The nose of a 3 kg floor robot rests on one small swivelling wheel, and that wheel is your part. Its fixed steel axle, 3 mm in diameter, lies level 12 mm above the floor. The fork's cheeks are 14.6 mm apart, centred on the wheel, and the fork's roof is 13.5 mm above the axle's centre.

It carries about 6 N at rest; allow 13 N for dropping off a door bar. It rolls at 0.26 m/s over hard floors and rugs, among dust and hair, and gets no oil. It also has to pivot on the spot without scrubbing hard. We build 50,000 robots a year, with one each.

Axle height fixes the radius at 12 mm, which leaves 1.5 mm under the fork's roof. Without oil the wheel needs a material that slides on steel by itself, so it is injection-moulded acetal and needs no bush.

The width is 14 mm, with 0.3 mm free at each cheek. The bore is 3.25 mm and runs the whole width: 13 N / (3 × 14 mm) = 0.3 MPa, a light load for a dry bearing.

The tread is crowned, falling from 12 mm radius in the middle to 10.8 mm at the edges. It therefore touches a hard floor near its middle and turns on the spot easily. A solid wheel would sink as it cools, so a 2 mm web joins a rim up to 3 mm thick to a slim hub. Inside corners have 1 mm radii.

The part in build123d (millimetres):

```python
"""Caster roller. Its axle runs along Z here, and the middle of the wheel is the origin."""

from build123d import *

THIN = 2
THIN_COVE = THIN / 2
LOOSE = 0.25
PIN = 3
CASTER_R = 12
CASTER_W = 14


def sharp_edges(part, inside=True):
    """The edges at which two faces of a part meet in an inside corner, or else in an outside one."""
    seen, found = {}, ShapeList()
    for face in part.faces():
        for edge in face.edges():
            normal = face.normal_at(edge @ 0.5)
            if edge in seen and normal.get_angle(seen[edge]) > 50 and (normal.cross(seen[edge]).dot(edge % 0.5) < 0) == inside:
                found.append(edge)
            seen[edge] = normal
    return found


half, bore = CASTER_W / 2, (PIN + LOOSE) / 2
with BuildPart() as roller:
    with BuildSketch(Plane.XZ):
        with BuildLine():
            ThreePointArc((CASTER_R - 1.2, -half), (CASTER_R, 0), (CASTER_R - 1.2, half))
            side = [(CASTER_R - 2.8, half), (CASTER_R - 3, 1), (bore + 2, 1), (bore + 1.8, half), (bore, half)]
            Polyline((CASTER_R - 1.2, half), *side, *[(r, -z) for r, z in side[::-1]], (CASTER_R - 1.2, -half))
        make_face()
    revolve(axis=Axis.Z)
    fillet(sharp_edges(roller.part), THIN_COVE)

result = roller.part
```
